An encoder head must sit at the right distance from its ring, and this piece sets that distance. The head's bracket has a flat leg, 32 mm wide, held against an aluminium face 12 mm high. Two M3 screws at ±5.5 mm and two 3 mm pins at ±12 mm from the leg's middle pass through both, all on one line at half the height of the face. The piece goes between leg and face. A technician swaps it from one side while watching the signal, with the screws slackened but in place and the pins still engaged. The stage's connector box is off for this, which leaves the way in from that side open; once the box is on, 8 mm are free beyond the leg there. The gap to fill is from 0.3 to 0.8 mm, 0.5 mm as a rule. It carries only the clamping force, in a dry laboratory. Each of our 200 stages a year takes one.

Since screws and pins stay in, the shim has to be a fork. One slot, 3.6 mm high, opens at the leading end and passes all four, because they stand on one line. It stops 0.3 mm past the last pin, so the shim cannot go in too far.

The fork is 10 mm high on the 12 mm face, which leaves two prongs of 3.2 mm, one above and one below the screws, so the leg does not rock. A tab stands 5 mm out beyond the leg for finger or pliers.

Stainless sheet comes in accurate thicknesses and does not rust between aluminium faces. The outline is laser-cut from 0.5 mm sheet, and the same outline serves for the thinner and thicker ones. Tumbling takes off the burr, which would otherwise add to the gap.

CAD program (CadQuery, mm):

```python
"""Readhead shim."""

import cadquery as cq

BRACKET_W = 32
BRACKET_SCREW_Z = 28
GUIDES = [(-12, BRACKET_SCREW_Z), (12, BRACKET_SCREW_Z)]  # along the leg from its middle (the shim's x), height above the stage's mounting face (the shim's y = 0)
SHIM_T, SHIM_H, SHIM_TAB, SHIM_SLOT = 0.5, 10, 5, 3.6  # chosen from 0.3 to 0.8
SHIM_OUTLINE = [(BRACKET_W / 2 + SHIM_TAB, SHIM_H / 2), (-BRACKET_W / 2, SHIM_H / 2), (-BRACKET_W / 2, SHIM_SLOT / 2),
                (GUIDES[1][0] + SHIM_SLOT / 2, SHIM_SLOT / 2), (GUIDES[1][0] + SHIM_SLOT / 2, -SHIM_SLOT / 2),
                (-BRACKET_W / 2, -SHIM_SLOT / 2), (-BRACKET_W / 2, -SHIM_H / 2), (BRACKET_W / 2 + SHIM_TAB, -SHIM_H / 2)]

shim = cq.Workplane("XY").polyline(SHIM_OUTLINE).close().extrude(SHIM_T).edges("|Z").fillet(1)

result = shim
```
